Loose line must not catch under the spinning knob of a fly reel, and this part shields that joint. It sits on a flat seat 12.4 mm across, sunk up to 0.7 mm into the spool's face; measured from the seat, the 10.4 mm knob begins 1.5 mm up, above an 8 mm collar 0.7 mm thick on the handle post, whose 4 mm tail passes down into the spool and whose collar clamps whatever lies beneath it. Fingers brush against it, it lives in fresh water, it should look dark and traditional, and 300 are wanted a year.

A shallow cup round the knob's end closes the joint without touching it. A press tool would not pay at 300 a year, so it is turned from free-cutting C360 brass, with bore and hole cut in one chucking, and then blackened.

The outside is 12.2 mm, an easy fit in the seat. The floor is 0.8 mm, which fills the space under the collar and is clamped there through a 4 mm hole. The 10.8 mm bore clears the knob by 0.2 mm all round and leaves a 0.7 mm wall. At 2.7 mm high, the cup covers the last 1.2 mm of the knob, so line sliding along the spool's face meets the wall instead of the gap. The outer top edge is rounded 0.6 mm for line and fingers.

CAD program (CadQuery, mm):

```python
"""Knob cup."""

import cadquery as cq

CUP_D = 12.2
CUP_BORE = 10.8
CUP_H = 2.7
CUP_R = 0.6
CUP_FLOOR = 0.8
HANDLE_TAIL_D = 4

cup = (
    cq.Workplane("XY")
    .circle(CUP_D / 2)
    .extrude(CUP_H)
    .faces(">Z")
    .edges()
    .fillet(CUP_R)
    .faces(">Z")
    .workplane(origin=(0, 0, CUP_H))
    .cboreHole(HANDLE_TAIL_D, CUP_BORE, CUP_H - CUP_FLOOR)
)

result = cup
```
